With greasy hands and no tool, the user of a stuffer changes its nozzle several times a day. This nut holds the nozzle on. Datum: the outlet's front face; sizes in mm.

- Outlet: stainless 304, M56 x 2, full thread from 1.4 to 16 behind the face. A collar 60 across starts 20 behind it.
- Nozzle: a flange 53 across and 0.8 thick lies on the face, with a neck 44 across, rounded 2 at its root. The nut must centre the flange and press it evenly near its edge.
- Forward push on the nozzle: at most 1.2 kN.
- The machine's base is 68 below the axis, and fingers must pass.
- The thread must not seize on the stainless outlet, even when dry.
- It lies in the sink with the other parts; washed by hand, in contact with meat juice.
- One per machine, 4,000 a year.

Stainless on stainless tends to seize, so the nut is aluminium: A356, cast in a metal mould, with thread and seat turned and the outside polished.

Three wings give wet fingers a hold. They reach 48 mm from the axis, which leaves 20 mm to the base. They are 16 mm wide at the root and 5 mm at the tip, blended into the 65 mm body with large radii and drafted 2 degrees for the mould.

In front a 4 mm lip with a 46 mm hole passes the neck, and its inner edge is chamfered to clear the neck's rounding. Behind it a recess 53.4 mm across and 0.5 mm deep centres the flange, which stands 0.3 mm proud and is clamped.

The nut is 24 mm long and ends 0.8 mm short of the collar, so the flange always tightens first. About 12 mm of thread engage, six turns, ample for 1.2 kN. A relief behind the seat lets the threading tool run out.

The model, in FreeCAD:

```python
"""Nozzle nut."""

import math

import FreeCAD as App
import Part
from FreeCAD import Vector

EDGE = 0.8
DRAFT = 2
OUTLET_THREAD = (56, 2)  # M56 x 2
NUT_D, NUT_L, NUT_LIP, NUT_HOLE = 65, 24, 4, 46
WING_R = 48
WING_ROOT = 16
WING_TIP = 5
WING_FRONT = 10
WING_BACK = 16
CONE_FLANGE = 53
REGISTER, NUT_RELIEF, NUT_LEAD = 0.5, 0.3, 0.5  # in the nut: recesses for the nozzle's flange and the thread's run-out, and the mouth's chamfer

Z = Vector(0, 0, 1)


def turned(*corners):
    """The outline (radius, z) revolved about z."""
    points = [Vector(x, 0, z) for x, z in corners]
    return Part.Face(Part.makePolygon(points + points[:1])).revolve(Vector(), Z, 360)


def upright_edges(shape):
    """The edges that run the full height of the wings."""
    return [e for e in shape.Edges if abs(e.BoundBox.ZLength - WING_BACK) < 0.01]


def nut_casting():
    """The nut's front face lies on z = 0 and z runs backward; the outlet's front face, the brief's datum, is at z = 4.8."""
    r = NUT_D / 2
    corners = [
        Vector(r - 5, -WING_ROOT / 2, 0),
        Vector(WING_R, -WING_TIP / 2, 0),
        Vector(WING_R, WING_TIP / 2, 0),
        Vector(r - 5, WING_ROOT / 2, 0),
    ]
    wing = Part.Face(Part.makePolygon(corners + corners[:1])).extrude(Z * WING_BACK)
    wing = wing.makeFillet(2, [e for e in upright_edges(wing) if e.CenterOfMass.x > WING_R - 0.01])

    blank = Part.makeCylinder(r, WING_BACK)
    blank = blank.multiFuse([wing.rotated(Vector(), Z, angle) for angle in (0, 120, 240)]).removeSplitter()
    roots = [e for e in upright_edges(blank) if abs(math.hypot(e.CenterOfMass.x, e.CenterOfMass.y) - r) < 0.01]
    blank = blank.makeFillet(14, roots)

    # the casting narrows by its draft from the wings' back to the front
    back = max(blank.Faces, key=lambda f: f.CenterOfMass.z)
    front = back.makeOffset2D(-WING_BACK * math.tan(math.radians(DRAFT)), 2).translated(Z * -WING_BACK)
    body = Part.makeLoft([back.OuterWire, front.Wires[0]], True, True)

    envelope = turned((0, 0), (r - 2, 0), (WING_R + 1, WING_FRONT), (WING_R + 1, WING_BACK), (0, WING_BACK))
    envelope = envelope.makeFillet(6, [e for e in envelope.Edges if e.BoundBox.ZMax < 0.01])
    length = NUT_L - WING_BACK
    collar = Part.makeCone(r, r - length * math.tan(math.radians(DRAFT)), length, Z * WING_BACK)
    return body.common(envelope).fuse(collar).removeSplitter()


def nut_lip():
    """(radius, z) from the nut's front to the step behind the nozzle's flange."""
    hole, flange = NUT_HOLE / 2, CONE_FLANGE / 2 + 0.2
    return [(hole, 0), (hole, NUT_LIP - EDGE), (hole + EDGE, NUT_LIP), (flange, NUT_LIP), (flange, NUT_LIP + REGISTER)]


(d, pitch), step = OUTLET_THREAD, NUT_LIP + REGISTER
relief, start = d / 2 + NUT_RELIEF, step + 2 * pitch
bore = turned((0, 0), *nut_lip(), (relief, step), (relief, start), (d / 2, start), (d / 2, NUT_L - NUT_LEAD), (d / 2 + NUT_LEAD, NUT_L), (0, NUT_L))

result = nut_casting().cut(bore)
Part.show(result)
```
